This is the floor of a robot's ring launcher, one a year. Foam rings slide over it at 10 m/s, and it tilts between 15 and 23 degrees. Datum: the ring magazine's centre, x to the robot's left, y rearward.

A flywheel motor hangs below at (-72, -92): 22 mm boss, four M3 on a 28 mm circle, 24 mm shaft. The wheel's hub starts 3.5 mm above the floor and needs 15 mm of shaft. A 40.4 x 20 mm servo comes up at (-76.1, 70), with four M3 screws at 49.5 x 10 mm. Screws of 3.5 mm hold the magazine (radius 76, at 12, 48, 162 and 188 degrees), tray posts at (118, -122), (118, -60), (-155.2, -25.2), (-112.1, 19.4) and (-234, -108), a ring guide at (83.5, -12.8), (102.3, -82.9) and (108.5, -157), and a tilt bracket at (-39.5, -138) and (-39.5, -100). A wall stands at x = -244.

Everything bolts to one flat floor, from above or below, so a routed sheet fits. Polycarbonate survives knocks without cracking, and jams show through it.

Thickness is a trade with the motor's shaft. At 4 mm, 24 - 4 - 3.5 = 16.5 mm is left for the hub; 6 mm would leave 14.5, too little.

The outline spans 369 x 262 mm. It follows the outermost posts and stops 2 mm from the wall, with cut-off rear corners where nothing is mounted. Flywheel and guide stand on the same sheet, so their spacing is fixed by its holes, whatever the tilt.

The motor's boss centres in a 22.2 mm hole. The servo's window is 41 x 20.6 mm, with relieved corners because a round cutter can't leave them square. Eight 3.2 mm holes serve motor and servo, and fourteen 4 mm holes the rest.

CAD program (FreeCAD, mm):

```python
"""Deck."""

import math
import FreeCAD as App
import Part
from FreeCAD import Vector


def polar(centre, radius, angle):
    return (centre[0] + radius * math.cos(math.radians(angle)), centre[1] + radius * math.sin(math.radians(angle)))


CLEAR = {3: 3.4, 4: 4.5, 5: 5.5, 2.9: 3.4, 3.5: 4}  # clearance holes
MOTOR_BOSS = 22
MOTOR_PCD = 28
MOTOR_SEAT = MOTOR_BOSS + 0.2


def motor_holes(centre=(0, 0)):
    return [polar(centre, MOTOR_PCD / 2, 45 + 90 * k) for k in range(4)]


SERVO_L = 40.4
SERVO_W = 20
SERVO_MID = -10.1
SERVO_HOLES = [(SERVO_MID + a * 24.75, b * 5) for a in (-1, 1) for b in (-1, 1)]
SERVO_WINDOW = (SERVO_L + 0.6, SERVO_W + 0.6)
RING_D = 127
DECK_T = 4
DECK_OUTLINE = [(127, -174, 3), (127, -30, 20), (70, 88, 20), (-112, 88, 10), (-168, -28, 30), (-242, -102, 8), (-242, -174, 3)]
LUGS = [polar((0, 0), 76, a) for a in (12, 48, 162, 188)]
FLYWHEEL = (-72, -92)
FLYWHEEL_D = 100
SQUEEZE = 6.5  # of the ring between flywheel and guide
GUIDE_R = FLYWHEEL_D / 2 + RING_D - SQUEEZE
GUIDE_T = 8
GUIDE_SCREWS = [polar(FLYWHEEL, GUIDE_R + GUIDE_T / 2, a) for a in (27, 3)] + [(FLYWHEEL[0] + GUIDE_R + 10, -157)]
PUSHER = (-66, 70)
FRONT_POST = (-234, -108)
FENCE_POSTS = (40, 102)
FENCES = [
    App.Placement(Vector(118, -162, 0), App.Rotation(Vector(0, 0, 1), 90)),
    App.Placement(Vector(-183, -54, 0), App.Rotation(Vector(0, 0, 1), 46)),
]
STRUT_SCREWS = [(-39.5, -138), (-39.5, -100)]


def holes(d, centres):
    return [Part.makeCylinder(d / 2, DECK_T + 2, Vector(x, y, -1)) for x, y in centres]


def rounded(corners):
    """A face through corners (x, y, radius)."""
    points, ends, edges = [Vector(x, y, 0) for x, y, _ in corners], [], []
    for k, (corner, point) in enumerate(zip(corners, points)):
        back = (points[k - 1] - point).normalize()
        on = (points[(k + 1) % len(points)] - point).normalize()
        radius, half = corner[2], back.getAngle(on) / 2
        reach = radius / math.tan(half)
        middle = point + (back + on).normalize() * (radius * (1 / math.sin(half) - 1))
        ends.append((point + back * reach, middle, point + on * reach))
    for k, (start, middle, end) in enumerate(ends):
        edges.append(Part.Arc(start, middle, end).toShape())
        edges.append(Part.LineSegment(end, ends[(k + 1) % len(ends)][0]).toShape())
    return Part.Face(Part.Wire(edges))


def window(centre, size, relief=3):
    """A routed opening for something square: each corner has a relief."""
    x, y = centre
    opening = Part.makeBox(size[0], size[1], DECK_T + 2, Vector(x - size[0] / 2, y - size[1] / 2, -1))
    corners = [(x + a * (size[0] - relief) / 2, y + b * (size[1] - relief) / 2) for a in (-1, 1) for b in (-1, 1)]
    return opening.multiFuse(holes(1.5 * relief, corners)).removeSplitter()


POSTS = [tuple(fence.multVec(Vector(s, 0, 0)))[:2] for fence in FENCES for s in FENCE_POSTS] + [FRONT_POST]
PUSHER_HOLES = [(PUSHER[0] + x, PUSHER[1] + y) for x, y in SERVO_HOLES]

deck = rounded(DECK_OUTLINE).extrude(Vector(0, 0, DECK_T))
deck = deck.cut(
    holes(MOTOR_SEAT, [FLYWHEEL])
    + holes(3.2, motor_holes(FLYWHEEL) + PUSHER_HOLES)
    + holes(CLEAR[3.5], LUGS + POSTS + GUIDE_SCREWS + STRUT_SCREWS)
)
deck = deck.cut(window((PUSHER[0] + SERVO_MID, PUSHER[1]), SERVO_WINDOW))

result = deck.removeSplitter()
Part.show(result)
```
